- Closes the front end of a drill feed's hollow aluminium beam and carries the foot that presses on the rock.
- Datum: the middle of the beam's end face.
- The beam offers four M16 threads at 66 mm to each side, 76 mm up and down. Its hollow is 148 mm high and 106 mm wide, and widens to 124 mm over the middle 40 mm of its height.
- The foot has an M30 × 2 stub, 24 mm long, and a shoulder of 76 mm. Its axis lies 10 mm below the datum.
- A sleeve of 38 mm diameter stands on the front face round each M16 screw.
- Wear strips of 1 mm lie loose on the guide ribs at the beam's four corners, and the plate keeps them from sliding out. They reach 88.2 mm to each side and 100.6 mm up and down.
- A dust hood and the plate that carries it slide past above; their lowest point is 108 mm over the datum.
- Load: 20 kN on the foot, along the beam, with hammering.
- 40 a year.

The foot pushes over the beam's hollow, so the plate has to bridge up to 124 mm. Take a strip as wide as the foot's shoulder, less its 30 mm hole, in 25 mm plate. It sees 20,000 × 124 / 4 / (46 × 25² / 6) = 129 MPa. S355 carries that with room for the hammering.

The 25 mm also holds the whole 24 mm stub, so nothing stands out into the beam. Thrust passes through the shoulder and not through the thread.

The outline reaches 93 mm to each side and 101 mm up and down. That leaves at least 6 mm round each sleeve for welding, and 7 mm below the passing plate. The corners also cover the ends of the wear strips. The edge steps in between the corners, where neither screw nor strip needs metal.

Laser cutting gives the outline; the plate is then drilled and tapped for the foot.

CAD program (CadQuery, mm):

```python
"""Nose plate."""

import cadquery as cq

CLEAR = {3: 3.2, 4: 4.5, 6: 6.6, 8: 9, 10: 11, 12: 13.5, 16: 17.5, 22: 22.5, 30: 30.5, 36: 36.5}  # screw: clearance hole
SIDES = (1, -1)


def corners(x, y):
    return [(a * x, b * y) for b in SIDES for a in SIDES]


END_SCREWS = corners(66, 76)
NOSE_T = 25
FOOT_Z = -10
FOOT_THREAD = 30


def mirrored(half):
    """The corners of an outline that is symmetric about its upright axis, from its right half."""
    return [*half, *[(-x, y) for x, y in half[::-1] if x]]


def fourfold(quarter):
    """The corners of an outline that is symmetric both ways, from its upper right quarter."""
    return mirrored([*quarter, *[(x, -y) for x, y in quarter[::-1]]])


END_PLATE = [(36, 90), (46, 101), (93, 101), (93, 54), (84, 44)]

result = (
    cq.Workplane("XY")
    .polyline(fourfold(END_PLATE))
    .close()
    .extrude(NOSE_T)
    # all upright edges but the four outermost corners
    .edges("|Z exc ((<X or >X) and (<Y or >Y))")
    .fillet(10)
    # the four outermost corners
    .edges("|Z and (<X or >X) and (<Y or >Y)")
    .fillet(24)
    .faces(">Z")
    .workplane(origin=(0, 0, 0))
    .pushPoints(END_SCREWS)
    .hole(CLEAR[16])
    .pushPoints([(0, FOOT_Z)])
    .hole(FOOT_THREAD)
)
```
